- Closes the underside of a robot's cast base, which stands flat on a pedestal.
- It lies in a recess 5 mm deep. Seen from the base's centre, the recess is a circle of 90 mm radius joined to a tail 118 mm wide that ends 133 mm behind. Corner radii are 12 mm where they join and 11 mm at the end.
- The opening to cover has the same form: 78 mm radius, tail 108 mm wide, ending 122 mm behind.
- M4 threads at (68.8, ±48.2), (−14.6, ±82.7) and (−128, ±35), x forward. Their button heads are 2.2 mm high.
- A gasket, 0.4 mm when clamped, lies under it.
- Nothing may touch the pedestal.
- It carries no load, but keeps out dust and splashes. It is removed only with the arm lifted off. 300 a year.

The height decides the sheet. Gasket and screw heads take 0.4 + 2.2 = 2.6 mm of the 5 mm recess, so 2.4 mm is the most the plate may have. I choose 2 mm, which leaves 0.4 mm between the heads and the pedestal. A 2.5 mm sheet would make the base stand on its screws.

Nobody sees this plate and it bears nothing, so it is mild steel, cut by laser, tumbled and zinc-plated against damp.

Its outline stays 0.5 mm inside the recess all round, so it drops in without fitting. That still leaves 11.5 mm of overlap on the round part of the opening for the gasket. Six Ø4.5 holes match the threads. There are no bends and no threads of its own.

The part in build123d (millimetres):

```python
"""Bottom plate."""

import math
from build123d import *

LEAD_IN = 0.5
SLOT_TRAVEL, SLOT_PLAY = 0.6, 0.02  # a dowel's slot is so much longer and wider than the dowel
GLAND_W = 2
PITCH = {3: 0.5, 4: 0.7, 5: 0.8, 6: 1, 8: 1.25}
CLEAR = {3: 3.4, 4: 4.5, 5: 5.5, 6: 6.6}


def above(z, x=0, y=0):
    return Pos(x, y, z)


def polar(r, angle):
    return r * math.cos(math.radians(angle)), r * math.sin(math.radians(angle))


BOX_X = -140
BOX_HALF = 63
PAN = 90
PAN_T = 2
PAN_SCREWS = [polar(84, a) for a in (-100, -35, 35, 100)] + [(-128, -35), (-128, 35)]


def turned(*profile):
    """A solid about z from (radius, z) corners."""
    return Solid.revolve(Face(Wire.make_polygon([(r, 0, z) for r, z in profile])), 360, Axis.Z)


def pilot_depth(cut):
    return cut.depth + 2.5 * PITCH[cut.size]


def dowel_slot(pin):
    with BuildSketch(mode=Mode.PRIVATE) as outline:
        SlotCenterToCenter(SLOT_TRAVEL, pin + SLOT_PLAY)
    return outline.face()


def tools(cut):
    """What a feature takes away."""
    if cut.kind == "face":
        tool = Solid.make_box(*cut.size, cut.over, Plane((-cut.size[0] / 2, -cut.size[1] / 2, 0)))
    elif cut.kind == "pocket":
        tool = Solid.extrude(cut.size.moved(Pos(0, 0, -cut.depth)), (0, 0, cut.depth + cut.over))
    elif cut.kind == "contour":
        rim = cut.size.outer_wire()
        tool = Solid.extrude(Face(Wire.make_circle(rim.length), [rim]).moved(Pos(0, 0, -cut.depth)), (0, 0, cut.depth + cut.over))
    elif cut.kind == "slot":
        tool = Solid.extrude(dowel_slot(cut.size), (0, 0, -cut.depth))
    elif cut.kind == "tick":
        slots = [wrapped([(way * cut.size / 2, 0, r) for way in (-1, 1)]).outer_wire().moved(above(r - cut.depth)) for r in (0.02, cut.depth + cut.over)]
        tool = Solid.make_loft(slots, ruled=True)
    else:
        r, top = cut.size / 2, cut.over
        if cut.kind == "tap":
            core = r - PITCH[cut.size] / 2
            tool = turned((0, top), (r, top), (r, -cut.depth), (core, -cut.depth), (core, -pilot_depth(cut)), (0, -pilot_depth(cut) - 0.36 * core))
        elif cut.kind == "seat":
            tool = turned((0, top + 0.1), (r + LEAD_IN, top + 0.1), (r + LEAD_IN, 0), (r, -LEAD_IN), (r, -cut.depth), (0, -cut.depth))
        elif cut.kind == "step":
            tool = turned((r, 0), (cut.cored / 2, 0), (cut.cored / 2, top), (r, top))
        elif cut.kind == "groove":
            tool = turned((r - GLAND_W / 2, 0), (r + GLAND_W / 2, 0), (r + GLAND_W / 2, -cut.depth), (r - GLAND_W / 2, -cut.depth))
        else:
            tool = turned((0, top), (r, top), (r, -cut.depth), (0, -cut.depth))
    return [tool.moved(p) for p in cut.places]


def machine(cuts):
    """Cuts the features, in their order, from the part that is being built."""
    for cut in cuts:
        add(tools(cut), mode=Mode.SUBTRACT)


def wrapped(circles):
    """The outline of a band drawn tight round circles (x, y, radius), listed anticlockwise."""
    normals = [math.atan2(b[1] - a[1], b[0] - a[0]) - math.acos((a[2] - b[2]) / math.dist(a[:2], b[:2])) for a, b in zip(circles, circles[1:] + circles[:1])]
    on = lambda c, t: (c[0] + c[2] * math.cos(t), c[1] + c[2] * math.sin(t))
    edges = []
    for k, circle in enumerate(circles):
        start, end = normals[k - 1], normals[k]
        edges += [Edge.make_three_point_arc(on(circle, start), on(circle, start + (end - start) % math.tau / 2), on(circle, end)),
                  Edge.make_line(on(circle, end), on(circles[(k + 1) % len(circles)], end))]
    return Face(Wire(edges))


def keyhole(r, back, half, corner):
    with BuildSketch() as plan:
        Circle(r)
        with Locations((back, 0)):
            Rectangle(-back, 2 * half, align=(Align.MIN, Align.CENTER))
        fillet(plan.vertices().filter_by(lambda v: abs(abs(v.Y) - half) < 0.01 and v.X > back + 1), corner[0])
        if corner[1]:
            fillet(plan.vertices().group_by(Axis.X)[0], corner[1])
    return plan.face()


def pan_outline(less=0):
    return keyhole(PAN - less, BOX_X + 7 + less, BOX_HALF - 4 - less, (12, 11 - less))


def pierced(outline, holes, windows=()):
    """An outline with its round holes (points, diameter) and windows."""
    with BuildSketch() as flat:
        add(outline)
        for spots, d in holes:
            with Locations(*spots):
                Circle(d / 2, mode=Mode.SUBTRACT)
        for window in windows:
            add(window, mode=Mode.SUBTRACT)
    return flat.face()


BOTTOM = pierced(pan_outline(0.5), [(PAN_SCREWS, CLEAR[4])])
outline = BOTTOM
thickness = PAN_T
cuts = ()

with BuildPart() as sheet:
    extrude(outline, thickness, dir=(0, 0, 1))
    machine(cuts)

result = sheet.part
```
